Background: a cap covers the tube clamp behind a drone's front motor, and is where the crew takes hold to fold the arm. Origin on the tube's axis under the rotor; x outward, z up.
Requirements:
- Meet a shroud below, whose rim is at z = 30: half width 42 at x = -96, narrowing to 36 at x = -154. Close its notch over the 50 mm tube at that end.
- Clear the clamp's ears, which run from x = -150 to -70: y ±11 at their top, z = 39, and wider below, with two M5 screws across them at x = -140 and -119, z = 32, which take a 4 mm key.
- Fasten to two M4 threads, 8 deep, at (-92, ±5.5), z = 39.
- Stay clear of the spinning motor, radius 75 from z = 55 up.
- Stand a pull of about 100 N from a wet, gloved hand, mostly along y, as the arm swings sideways.
- Rain, sun, -20 to 50 °C. 200 a year.

A hollow shell with a boss inside and an arched tab over the tube suits sintered PA12. It needs no tool at 200 a year, and the nylon takes knocks.

The top is 2 mm thick, the ends 2.2 and the sides 2.5. The sides lean in from the shroud's rim to a flat top at z = 68, and the inboard end follows the rim's taper. Toward the motor the cap stops at x = -79, short of the spinning bell. A tab at the other end reaches down and closes the notch; its lower edge is cut to a 51 mm circle, so it sits over the tube and lifts off.

Both screws share one solid boss that stands on the clamp at z = 39, so the pull goes into metal and the shell isn't squeezed. M4 x 35 screws give 6 mm of thread. Five ribs, 1.5 mm high, run along x on the top for grip, 3 mm wide, 35 long and 8 apart, centred on x = -128, y = 0. So they stand across the way the arm swings; along ribs that ran in y, a wet glove would slide. A notch 8 mm across in the lower edge of each side lets the key reach the M5 screw at x = -140; the one at x = -119 is reached with the cap off.

The model, in CadQuery:

```python
"""Front pod cap."""

import math
import cadquery as cq

CLEAR = {3: 3.4, 4: 4.5, 5: 5.5, 6: 6.6, 8: 9}
BARREL_R = 28.5
BARREL_FLAT = 4
TUBE_D = 50
EAR_TOP = 39
EAR_HALF = 10
EAR_SCREW = 32
POD_END = -154
BAY = (-70, 62, 38)  # controller bay: from x, to x, half width
MOUNT_SCREWS = (-140, -119)
CAP_SCREWS = [(-92, -5.5), (-92, 5.5)]
SHROUD_WALL = 2
SHROUD_RIM = 30
CAP_TOP = 68
TROUGH = [(-40, 54), (-96, 42), (POD_END, 36)]  # half plan at the belt, where the shroud is widest
KEY_HOLE = 8  # in the seam between shroud and cap, abreast of the mount's first clamp screw


def belt(plane, wheels):
    """The outline that a belt takes round circles (x, y, radius), given anticlockwise."""
    runs = [
        math.atan2(b[1] - a[1], b[0] - a[0]) - math.acos((a[2] - b[2]) / math.dist(a[:2], b[:2]))
        for a, b in zip(wheels, wheels[1:] + wheels[:1])
    ]
    for i, ((x, y, r), a, b) in enumerate(zip(wheels, runs[-1:] + runs, runs)):
        turn = (b - a) % (2 * math.pi)
        start, middle, end = [
            (x + r * math.cos(a + turn * share), y + r * math.sin(a + turn * share)) for share in (0, 0.5, 1)
        ]
        plane = plane.lineTo(*start) if i else plane.moveTo(*start)
        plane = plane.threePointArc(middle, end)
    return plane.close()


def both_flanks(half):
    """A half outline and its mirror image in y."""
    return half + [(x, -y) for x, y in half[::-1]]


def inset(points, by):
    """An anticlockwise polygon with each side moved in."""
    normals = [cq.Vector(a[1] - b[1], b[0] - a[0]).normalized() for a, b in zip(points[-1:] + points, points)]
    out = []
    for p, m, n in zip(points, normals, normals[1:] + normals[:1]):
        det = m.x * n.y - m.y * n.x
        out.append((p[0] + by * (n.y - m.y) / det, p[1] + by * (m.x - n.x) / det))
    return out


def mount_barrel(plane, grow=0):
    wheels = [(EAR_HALF - 1, EAR_TOP - 2, 2), (1 - EAR_HALF, EAR_TOP - 2, 2)]
    for sx, sy in ((-1, 1), (-1, -1), (1, -1), (1, 1)):
        wheels.append((sx * BARREL_FLAT, sy * BARREL_FLAT, BARREL_R - BARREL_FLAT))
    return belt(plane, [(y, z, r + grow) for y, z, r in wheels])


def cap_body(wall):
    rim = both_flanks([(-79, TROUGH[1][1]), *TROUGH[1:]])
    top = both_flanks([(-82, 30), (-96, 30), (POD_END + 4, 24)])
    return (
        cq.Workplane("XY", origin=(0, 0, SHROUD_RIM + 0.3 - wall))
        .polyline(inset(rim, wall))
        .close()
        .workplane(offset=CAP_TOP - SHROUD_RIM - 0.3)
        .polyline(inset(top, wall))
        .close()
        .loft(ruled=True)
    )


cap = cap_body(0).cut(cap_body(SHROUD_WALL))

# closes the shroud's notch over the tube
cap = cap.union(
    cq.Workplane("XY")
    .box(SHROUD_WALL, TUBE_D, SHROUD_RIM + 2 - 10, centered=(False, True, False))
    .translate((POD_END, 0, 10))
)
cap = cap.cut(cq.Workplane("YZ", origin=(POD_END - 1, 0, 0)).circle((TUBE_D + 1) / 2).extrude(5))

cap = cap.cut(
    cq.Workplane("XZ", origin=(MOUNT_SCREWS[0], 0, EAR_SCREW)).circle(KEY_HOLE / 2).extrude(50, both=True)
)
cap = cap.cut(mount_barrel(cq.Workplane("YZ", origin=(BAY[0], 0, 0)), 0.6).extrude(-16))

# screw boss
cap = cap.union(
    cq.Workplane("XY", origin=(CAP_SCREWS[0][0], 0, EAR_TOP))
    .slot2D(CAP_SCREWS[1][1] - CAP_SCREWS[0][1] + 9, 9, 90)
    .extrude(CAP_TOP - 1 - EAR_TOP)
)
cap = cap.cut(
    cq.Workplane("XY", origin=(0, 0, EAR_TOP))
    .pushPoints(CAP_SCREWS)
    .circle(CLEAR[4] / 2)
    .extrude(CAP_TOP - EAR_TOP)
)

# grip ribs, across the way the arm swings
cap = cap.union(
    cq.Workplane("XY", origin=(-128, 0, CAP_TOP - 1)).rarray(1, 8, 1, 5).rect(35, 3).extrude(2.5)
)

result = cap
```
